This floor carries 4 kg of electrics in a welded 5052 box and keeps battery gas out of them. Build: ten yearly.

Inside, the box is 878 × 274 mm; its 5 mm side walls can be slotted. Batteries pass 7 mm below, so everything is fixed from above. Device feet are 3 mm thick, for M4 × 8 screws.

Datum: x rearward from 397 mm behind the front wall's inner face, y right of centre. Centres, then hole offsets:
- controller (110, 0): ±30, ±52
- contactor (265, -30): y ±30
- fuses (375, -70): x ±36
- ground bar (255, 55): x ±68
- breakers x -47, -10, 27, y ±62: y ±18
- strips (-135, ±68): x ±48
- lift driver (-275, 62): x ±35
- diode (380, -20): x ±28
- resistor (380, 20): (-20, -13), (20, 13)
- relay (385, 68): x ±32
- board (-275, -30), M3: ±47, ±37

Grommets for 22 mm holes: (254, 118), (187, 118), (-340, 50).

Two jobs set this part: it is a gas barrier and a mounting plate. I cut it by laser from 5 mm 5052, which welds to the box, and fill the whole 878 × 274 mm so that it can be welded all round.

Three tabs a side, 20 mm wide, reach into slots in the walls and set its height before welding. Short tabs leave most of the edge as a plain seam.

Nuts below would need a second hand in the battery bay and leave open holes, so the devices screw into tapped holes: 34 of M4, and four of M3 for the board. An 8 mm screw through a 3 mm foot uses the full 5 mm of thread, ends level with the underside and fills its hole. That settles the thickness; 4 kg over a 274 mm span would need less. The three cable holes are 22 mm, to suit their sealing grommets.

CAD program (build123d, mm):

```python
"""Shelf."""

from build123d import *

PLATE = 5
BOX_FRONT = -402
BOX_REAR = 486
BOX_HALF = 142
INSIDE = BOX_HALF - PLATE
SHELF_TABS = (-305, 0, 305)
SHELF_TAB = 20
CONTROLLER, CONTACTOR, FUSE_BLOCK, GROUND_BAR = (110, 0), (265, -30), (375, -70), (255, 55)
RETURN_DIODE, RESISTOR, RUN_RELAY = (380, -20), (380, 20), (385, 68)
BREAKERS, STRIPS = [(x, s * 62) for s in (-1, 1) for x in (-47, -10, 27)], [(-135, -68), (-135, 68)]
BOARD = (-275, -30)
LIFT_DRIVER = (-275, 62)
GROMMETS = [(254, 118), (187, 118), (-340, 50)]
GROMMET_HOLE = 22
BOARD_SIZE = (104, 84)
BOARD_INSET = 5
BOARD_HOLES = [(i * (BOARD_SIZE[0] / 2 - BOARD_INSET), j * (BOARD_SIZE[1] / 2 - BOARD_INSET)) for i in (-1, 1) for j in (-1, 1)]
FEET = {"controller": [(i * 30, j * 52) for i in (-1, 1) for j in (-1, 1)], "contactor": [(0, -30), (0, 30)], "fuse block": [(-36, 0), (36, 0)], "ground bar": [(-68, 0), (68, 0)],
        "breaker": [(0, -18), (0, 18)], "strip": [(-48, 0), (48, 0)], "lift driver": [(-35, 0), (35, 0)], "diode": [(-28, 0), (28, 0)], "resistor": [(-20, -13), (20, 13)], "relay": [(-32, 0), (32, 0)]}
SHELF_SCREWS = [(x + u, y + v) for kind, places in (("controller", [CONTROLLER]), ("contactor", [CONTACTOR]), ("fuse block", [FUSE_BLOCK]), ("ground bar", [GROUND_BAR]), ("breaker", BREAKERS), ("strip", STRIPS),
                                                    ("lift driver", [LIFT_DRIVER]), ("diode", [RETURN_DIODE]), ("resistor", [RESISTOR]), ("relay", [RUN_RELAY])) for x, y in places for u, v in FEET[kind]]
STANDOFFS = [(BOARD[0] + u, BOARD[1] + v) for u, v in BOARD_HOLES]


def outline(*corners):
    """A sketch through corners (x, y) or (x, y, radius)."""
    points = [c[:2] for c in corners]
    area = sum(a[0] * b[1] - a[1] * b[0] for a, b in zip(points, points[1:] + points[:1]))
    with BuildSketch() as sketch:
        Polygon(*(points if area > 0 else points[::-1]), align=None)
        for x, y, radius in (c for c in corners if len(c) == 3):
            fillet(sketch.vertices().sort_by_distance((x, y, 0))[0], radius)
    return sketch.sketch


def holes(places, d):
    with Locations(*places):
        Circle(d / 2, mode=Mode.SUBTRACT)


def floor_outline(tabs, tab):
    with BuildSketch() as floor:
        add(outline((BOX_FRONT + PLATE, -INSIDE), (BOX_REAR - PLATE, -INSIDE), (BOX_REAR - PLATE, INSIDE), (BOX_FRONT + PLATE, INSIDE)))
        with Locations(*((x, 0) for x in tabs)):
            Rectangle(tab, 2 * BOX_HALF)
    return floor.sketch


with BuildPart() as shelf:
    with BuildSketch():
        add(floor_outline(SHELF_TABS, SHELF_TAB))
        holes(GROMMETS, GROMMET_HOLE)
        holes(SHELF_SCREWS, 4)
        holes(STANDOFFS, 3)
    extrude(amount=PLATE)

result = shelf.part
```
